Design the foot of a walking cane that must stand by itself. The cane's shaft ends in a 19 mm aluminium tube, bare for the last 150 mm, with its end 13 mm above the floor. A loose steel disc, 19 mm across and 2 mm thick, lies under that end. The user puts up to 1,000 N down the tube at each step, about 2,000 steps a day, on dry floors and wet paving. The foot must stay on by itself, yet come off by hand force when worn. With the cane at full height, its centre of gravity is about 430 mm up and 12 mm to one side; it must right itself from a 4 degree tilt in any direction. Keep the foot within 120 mm across its sides so that it doesn't trip the walker. We need 100,000 a year.

Righting from 4 degrees takes 12 + 430 x tan 4° = 42 mm of reach on every side. Four broad pads on a 62 mm radius reach about 53 mm and measure 107 mm across, inside the limit.

I mould it in one piece in a thermoplastic elastomer, which gives grip, flex and a stretchy socket at once. A 29 mm centre post stands 1 mm clear of the floor, so the legs land first and flex before it takes the load. Under the disc the heel is solid, 10 mm thick, and bears 1,000 / 284 = 3.5 MPa.

The socket is 18.5 mm across, with five rounded ring ribs at 18 mm, so it grips by friction and still strips off its core. Between post and toes the dome is hollow from below, with walls of about 5 mm. Grooves 1.6 mm wide break the water film and drain through four arches. Hollows, arches and grooves all open downward, so one core forms them.

CAD program (FreeCAD, mm):

```python
"""Tip."""

import math
import FreeCAD as App
import Part
from FreeCAD import Vector

DRAFT = 1
LEAD_IN = 0.5
LOWER_D = 19
TIP_H, TIP_NECK_D, TIP_NECK_TAPER, TIP_NECK_ROUND = 62, 30, 5.5, 2.5
DOME_R, DOME_Z, DOME_ROUND = 70, -31, 1
PAD_R, PAD_H, PAD_LEDGE, PAD_ROUND = 62, 7, 1, 3
SCALLOP_R, SCALLOP_AT, SCALLOP_LEAN = 48, 90.5, 4
ARCH_W, ARCH_SIDE, ARCH_H = 20, 12, 16.5
RIBS, RIB_R, RIB_PITCH = 3, 1.7, 9
POST_D, POST_LIFT = 29, 1
TIP_WALL, WEB, BAY_R = 5, 4, 48  # hollow between the post and the solid toes
TREAD_W, TREAD_H, TREAD_RIM, TREAD_RINGS, SIPES, SIPE_PITCH = 1.6, 2.5, 2, (5, 10, 52, 57), 3, 8
TIP_FLOOR, TIP_BORE = 11, LOWER_D - 0.5  # socket for the 19 mm cane tube, over a solid heel
BARBS, BARB_R, BARB_H, BARB_PITCH = 5, 2, 0.25, 8  # ring ribs in the socket

Z = Vector(0, 0, 1)


def lean(height, angle=DRAFT):
    return height * math.tan(math.radians(angle))


def quarters(body, start=0):
    """Four copies of a body, a quarter turn apart about the tip's axis."""
    return [body.rotated(Vector(0, 0, 0), Z, start + 90 * k) for k in range(4)]


def tip_dome():
    """The legs' outside: a sphere's cap with a scallop between each two legs."""
    foot = SCALLOP_R + PAD_LEDGE
    dome = Part.makeSphere(DOME_R, Vector(0, 0, DOME_Z)).common(
        Part.makeBox(
            3 * DOME_R, 3 * DOME_R, DOME_R, Vector(-1.5 * DOME_R, -1.5 * DOME_R, PAD_H)
        )
    )
    scallop = Part.makeCone(
        foot, foot + lean(TIP_H, SCALLOP_LEAN), TIP_H, Vector(SCALLOP_AT, 0, PAD_H)
    )
    for cutter in quarters(scallop):
        dome = dome.cut(cutter)
    rims = [
        e for e in dome.Edges if not e.Degenerated and isinstance(e.Curve, Part.BSplineCurve)
    ]
    return dome.makeFillet(DOME_ROUND, rims)


def tread():
    """Ring grooves and sipes in the soles of pads and post; they drain into the hollow, and out through the arches."""
    length = POST_D + TREAD_W
    groove = Part.makeBox(length, TREAD_W, TREAD_H, Vector(-length / 2, -TREAD_W / 2, 0))
    cuts = [groove.rotated(Vector(0, 0, 0), Z, angle) for angle in (45, 135)]
    for k in range(SIPES):
        aside = SIPE_PITCH * (k - (SIPES - 1) / 2)
        sipe = Part.makeBox(
            2 * (PAD_R - BAY_R),
            TREAD_W,
            TREAD_H,
            Vector(2 * BAY_R - PAD_R, aside - TREAD_W / 2, 0),
        )
        cuts += quarters(sipe, 45)
    grooves = cuts[0].multiFuse(cuts[1:])
    grooves = grooves.common(Part.makeCylinder(max(TREAD_RINGS) + TREAD_W / 2, TREAD_H))
    rings = [
        Part.makeCylinder(r + TREAD_W / 2, TREAD_H).cut(
            Part.makeCylinder(r - TREAD_W / 2, TREAD_H)
        )
        for r in TREAD_RINGS
    ]
    grooves = grooves.multiFuse(rings)
    rim = Part.makeCylinder(SCALLOP_R + TREAD_RIM, TREAD_H, Vector(SCALLOP_AT, 0, 0))
    for cutter in quarters(rim):
        grooves = grooves.cut(cutter)
    return grooves.removeSplitter()


def bay(height, inset=0, angle=DRAFT):
    """Body of the hollow, drawn in by the inset."""
    outer = BAY_R - inset
    toe = SCALLOP_R + PAD_LEDGE + TIP_WALL + inset
    hollow = Part.makeCone(outer, outer - lean(height, angle), height)
    wall = Part.makeCone(toe, toe + lean(height, angle), height, Vector(SCALLOP_AT, 0, 0))
    for cutter in quarters(wall):
        hollow = hollow.cut(cutter)
    return hollow


def arc(centre, start, end):
    """The shorter arc about a centre."""
    radius = (start - centre).Length
    middle = centre + ((start + end) * 0.5 - centre).normalize() * radius
    return Part.Arc(start, middle, end).toShape()


def pad_outline(z):
    """Outline of one pad at a height, drafted, with its outer corners rounded."""
    rounding = PAD_ROUND - lean(z)
    outer = PAD_R - PAD_ROUND
    inner = SCALLOP_R + PAD_ROUND
    side = (ARCH_W - PAD_LEDGE) / 2 + PAD_ROUND
    axis = Vector(0, 0, z)
    scallop = Vector(SCALLOP_AT, 0, z)

    # centres of the corner rounds
    x = (outer**2 - inner**2 + SCALLOP_AT**2) / (2 * SCALLOP_AT)
    toe = Vector(x, math.sqrt(outer**2 - x**2), z)
    heel = Vector(SCALLOP_AT - math.sqrt(inner**2 - side**2), side, z)

    a = heel - Vector(0, rounding, 0)
    b = heel + (scallop - heel).normalize() * rounding
    c = toe + (scallop - toe).normalize() * rounding
    d = toe + (toe - axis).normalize() * rounding
    corner = Vector(side - rounding, side - rounding, z)

    def flip(v):
        return Vector(v.y, v.x, v.z)

    return Part.Wire([
        Part.LineSegment(corner, a).toShape(),
        arc(heel, a, b),
        arc(scallop, b, c),
        arc(toe, c, d),
        arc(axis, d, flip(d)),
        arc(flip(toe), flip(d), flip(c)),
        arc(flip(scallop), flip(c), flip(b)),
        arc(flip(heel), flip(b), flip(a)),
        Part.LineSegment(flip(a), corner).toShape(),
    ])


neck_z = DOME_Z + DOME_R - TIP_WALL

ribs = []
rib_space = Part.makeBox(2 * DOME_R, 2 * DOME_R, DOME_R, Vector(LOWER_D / 2, -DOME_R, PAD_H))
for aside in (RIB_PITCH * (k - RIBS // 2) for k in range(RIBS)):
    rib = Part.makeTorus(
        math.sqrt(DOME_R**2 - aside**2), RIB_R, Vector(0, aside, DOME_Z), Vector(0, 1, 0)
    )
    ribs.append(rib.common(rib_space))

bay_h = DOME_Z + DOME_R
web_top = WEB / 2 + lean(bay_h)
web = Part.Face(
    Part.makePolygon([
        Vector(-PAD_R, -WEB / 2, 0),
        Vector(-PAD_R, WEB / 2, 0),
        Vector(-PAD_R, web_top, bay_h),
        Vector(-PAD_R, -web_top, bay_h),
        Vector(-PAD_R, -WEB / 2, 0),
    ])
).extrude(Vector(2 * PAD_R, 0, 0))
underside = bay(bay_h)
for angle in (45, 135):
    underside = underside.cut(web.rotated(Vector(0, 0, 0), Z, angle))
underside = underside.common(Part.makeSphere(DOME_R - TIP_WALL, Vector(0, 0, DOME_Z)))

left = Vector(POST_D, -ARCH_W / 2, ARCH_SIDE)
right = Vector(POST_D, ARCH_W / 2, ARCH_SIDE)
right_foot = Vector(POST_D, ARCH_W / 2 + lean(ARCH_SIDE), 0)
left_foot = Vector(POST_D, -ARCH_W / 2 - lean(ARCH_SIDE), 0)
arch = Part.Face(
    Part.Wire([
        Part.Arc(left, Vector(POST_D, 0, ARCH_H), right).toShape(),
        Part.LineSegment(right, right_foot).toShape(),
        Part.LineSegment(right_foot, left_foot).toShape(),
        Part.LineSegment(left_foot, left).toShape(),
    ])
).extrude(Vector(POST_D, 0, 0))

pad = Part.makeLoft([pad_outline(0), pad_outline(PAD_H)], True, True)
pad = pad.cut(bay(PAD_H, PAD_LEDGE, -DRAFT))

# centre post and neck
post = Part.makeCone(
    POST_D / 2, POST_D / 2 + lean(neck_z), neck_z - POST_LIFT, Vector(0, 0, POST_LIFT)
)
neck = Part.makeCone(
    TIP_NECK_D / 2 + lean(TIP_H - neck_z, TIP_NECK_TAPER),
    TIP_NECK_D / 2,
    TIP_H - neck_z,
    Vector(0, 0, neck_z),
)
neck_rim = [
    e
    for e in neck.Edges
    if isinstance(e.Curve, Part.Circle) and abs(e.Curve.Center.z - TIP_H) < 1e-6
]
column = post.fuse(neck.makeFillet(TIP_NECK_ROUND, neck_rim))

# barbed socket
socket = Part.makeCylinder(
    TIP_BORE / 2, TIP_H - 2 * LEAD_IN - TIP_FLOOR, Vector(0, 0, TIP_FLOOR)
).fuse(
    Part.makeCone(
        TIP_BORE / 2, TIP_BORE / 2 + LEAD_IN, 2 * LEAD_IN, Vector(0, 0, TIP_H - 2 * LEAD_IN)
    )
)
for k in range(BARBS):
    barb = Part.makeTorus(
        TIP_BORE / 2 + BARB_R - BARB_H, BARB_R, Vector(0, 0, TIP_H - (k + 0.5) * BARB_PITCH)
    )
    socket = socket.cut(barb)

tip = tip_dome()
for rib in ribs:
    for leg in quarters(rib, 45):
        tip = tip.fuse(leg)
for leg in quarters(pad):
    tip = tip.fuse(leg)
tip = tip.cut(underside)
for opening in quarters(arch):
    tip = tip.cut(opening)
tip = tip.fuse(column).cut(socket).cut(tread())

result = tip.removeSplitter()
Part.show(result)
```
